Most joints of the robot's lift linkage turn on one of these: 14 a robot, 42,000 a year.

Each joint is a stack. In the middle is a 20 mm thick eye with a dry composite bush, 20 mm bore. On each side is a 7 mm cheek with a 20 mm hole, and 0.3 mm of play lies between eye and cheek. The stack is 34.6 mm over the cheeks.

The most heavily loaded joint carries 9.2 kN across the pin, from the eye to both cheeks. The eye swings through at most some 50° at each lift. There is no grease, and dust gets in.

The last four are fitted by hand deep inside the robot, and must come out again for service without a press. There the pin can go in from the inner side only, but its far end can be reached from the outer side to put on a clip.

At 42,000 a year a pin with a head is cold-headed, not turned from thick bar. The head, 25 mm across and 3 mm thick, stops it on one side. On the other a circlip sits in a groove 19 mm in diameter and 1.3 wide, starting right at the 34.6 mm grip. It goes in by hand and comes out with pliers.

The shank is 19.96 mm, free to turn in a 20 mm bush. Its strength is no concern: 9.2 kN in double shear gives 15 MPa. Bending between eye and cheeks is 4.6 kN x 8.8 mm = 40 N m, or 52 MPa.

Wear is the real question, as a dry bush wants a hard, smooth partner. So I take 42CrMo4, harden the running length by induction and grind it. The hardening stops 4 mm short of head and groove, which stay tough. A 1 mm chamfer helps the pin find the holes.

The model, in build123d:

```python
"""Link pin."""

from build123d import *

EYE_T = 20
CHEEK_T = 7
SIDE_PLAY = 0.3
PIN_D = 20
RUN = 0.04
PIN_HEAD = (25, 3)
PIN_TAIL = 4.5
PIN_GRIP = EYE_T + 2 * (CHEEK_T + SIDE_PLAY)
CLIP_GROOVE = (19, 1.3)


def section(*points):
    """The half section (radius, z) of a turned piece."""
    with BuildSketch(Plane.XZ) as half:
        Polygon(*points, align=None)
    return half.sketch


def clip_end(z):
    """The end of a 20 mm pin from its circlip groove at z on."""
    r, root = (PIN_D - RUN) / 2, CLIP_GROOVE[0] / 2
    return [(r, z), (root, z), (root, z + CLIP_GROOVE[1]), (r, z + CLIP_GROOVE[1]), (r, z + PIN_TAIL - 1), (r - 1, z + PIN_TAIL), (0, z + PIN_TAIL)]


JOURNAL_R = (PIN_D - RUN) / 2
LINK_PIN = [(0, -PIN_HEAD[1]), (PIN_HEAD[0] / 2, -PIN_HEAD[1]), (PIN_HEAD[0] / 2, 0), (JOURNAL_R, 0), *clip_end(PIN_GRIP)]

with BuildPart() as pin:
    revolve(section(*LINK_PIN), Axis.Z)

result = pin.part
```
